When a child forces a toy's leg, the drive must let go before its gears break: this piece joins a gear to the crank shaft, carries 0.15 N m, and slips by 0.3 N m. The shaft is steel bar, 4 mm across flats; two crank hubs face each other on it, at 0 and 14.8 mm, each with a lug 1.5 mm wide and 1 mm high, 2.5 to 3.5 mm from the axis and both in line with the same flat, and the piece must keep them apart and in phase. The acetal gear is 4 mm wide with a 7.4 mm bore, and its face can be cut to suit; a spring, 7.5 mm inside, pushes it toward 0 with 25 N, and a pinion leaves 18.8 mm across beyond 1.5 mm; 100,000 are needed a year.

Nylon slides well on the acetal gear, and moulding gives ridges, sleeve and hexagon in one piece.

A disc, 16.4 mm across and 1.7 mm thick, carries ten ridges 0.7 mm high, with flanks 55° from the axis. The gear climbs them against the spring: 25 N × 6.5 mm × tan(35° + 6 to 11° of friction) gives 0.14 to 0.17 N m. Friction along sleeve and teeth raises that to an estimated 0.18 to 0.27, so the grease matters and the slip must be tested.

The gear turns and slides on a round 7.2 mm sleeve. The 0.2 mm of play allows for nylon that swells in damp air and on its shaft.

The sleeve runs the full 14.8 mm and so spaces the cranks, with a notch in each end for their lugs. Only the first 7 mm has the hexagon, 0.06 mm tight over 4 mm of that; beyond it the bore is round and clear of the shaft.

The model, in CadQuery:

```python
"""Clutch dog. It is pressed on the shaft, spaces the two cranks, and clocks each by a notch."""

import math
import cadquery as cq

PRESS = 0.06  # interference of pressed pieces; a hexagon or a knurl carries each one's torque
CRANK_SHAFT_AF = 4
GRIP_L, SLEEVE_DRAFT = 4, 0.5  # a long hexagon hole is straight for so far; the rest has that draft, and bears as the load rises
KEY_W, KEY_H = 1.5, 1  # what is pressed on a hexagon goes home only where a lug finds its neighbour's notch
CRANK_HUB_X = 7.4
DOG_D, DOG_T, DOG_SLEEVE_D, DOG_HEX_L = 16.4, 1.7, 7.2, 7
RAMPS, RAMP_R, RAMP_H, RAMP_TOP, RAMP_ANGLE = 10, 5, 0.7, 0.6, 55  # the flanks' angle is taken from the axis


def cos(degrees):
    return math.cos(math.radians(degrees))


def tan(degrees):
    return math.tan(math.radians(degrees))


def turned(*points):
    """A round solid about Z from its profile's (radius, z) points."""
    return cq.Workplane("XZ").polyline(points).close().revolve(360, (0, 0), (0, 1))


def hex_hole(af, length):
    """A hexagon hole up from z = 0, with a flat toward +X. It is straight where it grips, and drafted after that."""
    plane = cq.Workplane("XY").transformed(rotate=(0, 0, 30))
    wide = af + 2 * (length - GRIP_L) * tan(SLEEVE_DRAFT)
    grip = plane.polygon(6, af / cos(30)).extrude(GRIP_L)
    drafted = (
        plane.workplane(offset=GRIP_L)
        .polygon(6, af / cos(30))
        .workplane(offset=length - GRIP_L)
        .polygon(6, wide / cos(30))
        .loft(ruled=True, combine=False)
    )
    return grip.union(drafted)


def key_notch(af):
    return cq.Workplane("XY").box(af / 2 + 1.7, KEY_W + 0.2, KEY_H + 0.15, centered=(False, True, False))


length = 2 * CRANK_HUB_X
af = CRANK_SHAFT_AF - PRESS

# The disc and its sleeve
dog = turned(
    (0, 0),
    (DOG_D / 2, 0),
    (DOG_D / 2, DOG_T),
    (DOG_SLEEVE_D / 2, DOG_T),
    (DOG_SLEEVE_D / 2 - (length - DOG_T) * tan(SLEEVE_DRAFT), length),
    (0, length),
)

# The dog's ridges
half = RAMP_TOP / 2 + RAMP_H * tan(RAMP_ANGLE)
ridge = (
    cq.Workplane("YZ", origin=(RAMP_R, 0, DOG_T))
    .polyline([(-half, 0), (half, 0), (RAMP_TOP / 2, RAMP_H), (-RAMP_TOP / 2, RAMP_H)])
    .close()
    .extrude(DOG_D / 2 - 0.2 - RAMP_R)
)
for k in range(RAMPS):
    dog = dog.union(ridge.rotate((0, 0, 0), (0, 0, 1), 360 * k / RAMPS))

# The drafted bore, with the hexagon's lead-in at its bottom
bore_r = (CRANK_SHAFT_AF + 1) / 2
bore = turned(
    (0, DOG_HEX_L - 0.6),
    (af / 2 - 0.1, DOG_HEX_L - 0.6),
    (af / 2 + 0.5, DOG_HEX_L),
    (bore_r, DOG_HEX_L),
    (bore_r + (length - DOG_HEX_L) * tan(SLEEVE_DRAFT), length),
    (0, length),
)
dog = dog.cut(hex_hole(af, DOG_HEX_L)).cut(bore)

# A notch for each crank
notch = key_notch(CRANK_SHAFT_AF)
dog = dog.cut(notch).cut(notch.translate((0, 0, length - KEY_H - 0.15)))

result = dog
```
